Inside a robot's track, rods keep a 6 mm inner frame and a 3 mm outer plate exactly 115 mm apart, face to face. An M6 x 16 screw comes through a 6.6 mm hole at each end and clamps with 5 kN; other parts locate the plates sideways. From the rod's axis, the nearest bracket is 11 mm away and a post 22 mm away. Water and grit get in, and 1,800 rods are needed a year.

The rod is a spacer, so its length and the squareness of its ends matter most. Bright 6061 bar, turned and tapped from each end in a collet, gives both quickly. The length is 115 mm.

The diameter follows from the pressure on the plates. At 12 mm, with 0.5 mm chamfers, the end face is 11 mm across; less the 6.6 mm screw hole, 61 mm² remains, and 5 kN presses with 82 MPa. A 10 mm rod would leave 29 mm² and 170 MPa, close to the yield of 5052-H32 sheet, about 195 MPa. The 12 mm rod still clears the bracket by 5 mm.

Each end has an M6 thread 15 mm deep. The screw enters it by 10 mm through the frame and by 13 mm through the thinner plate, so one screw length serves both and neither bottoms. Both ends are alike, so the rod cannot be fitted the wrong way round.

The model, in build123d:

```python
"""Tie rod."""

import math
from build123d import *

G14 = 13.157
G38 = 16.662
PITCH = {3: 0.5, 4: 0.7, 5: 0.8, 6: 1.0, 8: 1.25, 10: 1.5, 12: 1.5, G14: 1.337, 14: 1.0, 16: 1.5, G38: 1.337, 18: 1.0, 20: 1.5, 22: 1.5}
TAP_DRILL = {4: 3.3, 5: 4.2, 6: 5.0, 8: 6.8, 10: 8.5}
LEAD_IN = 0.5
FRAME_IN, FRAME_T = 258, 6
FRAME_OUT = FRAME_IN + FRAME_T
PLATE_IN = 379
SPAN = PLATE_IN - FRAME_OUT
ROD_D = 12
ROD_THREAD = 15


def each_corner(points, r):
    return r if isinstance(r, list) else [r] * len(points)


def outline(points, radii=0):
    """A face inside corners, all rounded by one radius, or each by its own."""
    with BuildSketch() as face:
        with BuildLine():
            Polyline(*points, close=True)
        make_face()
        for corner, r in zip(points, each_corner(points, radii)):
            if r:
                fillet(face.vertices().sort_by_distance((*corner, 0))[0], r)
    return face.sketch


def half_section(points):
    """Half the section of a round piece, from (diameter, z) corners."""
    return Plane.XZ * outline([(d / 2, z) for d, z in points])


def drilled_hole(d, depth, thread=0, thread_depth=0):
    """A blind hole down from z = 0 that ends in the drill's point, with the thread at its major diameter."""
    mouth = [(thread, 0), (thread, -thread_depth), (d, -thread_depth)] if thread else [(d, 0)]
    with BuildPart() as hole:
        revolve(half_section([(0, 0), *mouth, (d, -depth), (0, -depth - 0.3 * d)]), Axis.Z)
    return hole.part


def drill_depth(d, thread_depth):
    return thread_depth + math.ceil(2 * PITCH[d])


def tapped_hole(d, depth):
    return drilled_hole(TAP_DRILL[d], drill_depth(d, depth), d, depth)


def both_ends(length, *points):
    """Places on the two end faces of a bar along z, looking out of them."""
    points = points or [(0, 0)]
    return [Location((x, y, length)) for x, y in points] + [Location((x, y, 0), (180, 0, 0)) for x, y in points]


def stepped(*steps, c=LEAD_IN):
    """The outside of a shaft from its steps (diameter, length), with both ends chamfered."""
    points, z = [], 0
    for d, length in steps:
        points += [(d, z), (d, z + length)]
        z += length
    first, last = steps[0][0], steps[-1][0]
    return [(first - 2 * c, 0), (first, c), *points[1:-1], (last, z - c), (last - 2 * c, z)]


ROD_PROFILE = stepped((ROD_D, SPAN))
profile = ROD_PROFILE
thread = 6
depth = ROD_THREAD

length = profile[-1][1]
with BuildPart() as bar:
    revolve(half_section([(0, 0), *profile, (0, length)]), Axis.Z)
    with Locations(*both_ends(length)):
        add(tapped_hole(thread, depth), mode=Mode.SUBTRACT)

result = bar.part
```
